Design the finger for our arm's electric parallel gripper. It has to hold 5 kg objects and also pull door handles, so the gripping edge should be at least 80 mm long and reach 70 mm or more to one side. Two per gripper, 80 a year, preferably one design for both sides.

Each finger screws to the inner face of a 12 × 12 mm steel post. The post has two 4.5 mm holes, 4.3 and 12.3 mm below its top, for M4 screws from outside. The gripper's rail lies 18.3 mm below the post's top, and the finger must clear it.

When the gripper is shut, the posts' inner faces stop 16 mm apart, and the pads should then just touch. The pad is rubber edge channel with 2 mm walls, 16 mm high and 80 mm long. Grip force is 250 N. Expect wet, dirty objects.

Half the closed gap is 8 mm. The pad takes 2 mm of it, so the finger is 6 mm thick. That makes it a flat plate: laser-cut 6061-T6, powder coated, with no bending or milling of the faces.

Its far edge is 94 mm long, room for the 80 mm pad, and reaches 76 mm to one side of the post's axis to hook behind a handle. The foot ends 1 mm above the gripper's rail.

Two M4 holes are tapped right through, 8 mm apart. The plate has no front or back, so the same piece fits either post.

The neck just above the post is the weakest place, about 23 mm wide. A 250 N grip on the middle of the pad's height, up to 37 mm higher, bends it with 9.3 N m, or 67 MPa. Gripping only at the far tip also twists it with 250 × 0.07 = 17.5 N m, about 75 MPa of shear. Together they use roughly half of the alloy's yield.

The corners beside the pad are rounded to 3 mm, so they do not cut the rubber.

The part in CadQuery (millimetres):

```python
"""Jaw, flat on XY: x from the post's axis, y up from the gripper's mounting face. The rail ends at y = 117, the post at y = 135.3."""

import cadquery as cq

JAW_T = 6
JAW_SCREWS_Z = (123, 131)
JAW_OUTLINE = [(-9, 118), (9, 118), (12, 136), (70, 126), (76, 166), (-17, 180), (-23, 140), (-11, 138)]

jaw = (
    cq.Workplane("XY")
    .polyline(JAW_OUTLINE)
    .close()
    .extrude(JAW_T)
    .edges("|Z")
    .edges("not <Y")
    .fillet(3)
    .edges("|Z")
    .edges("<Y")
    .fillet(2)
    .faces(">Z")
    .workplane(origin=(0, 0, 0))
    .pushPoints([(0, z) for z in JAW_SCREWS_Z])
    .hole(4)
)

result = jaw
```
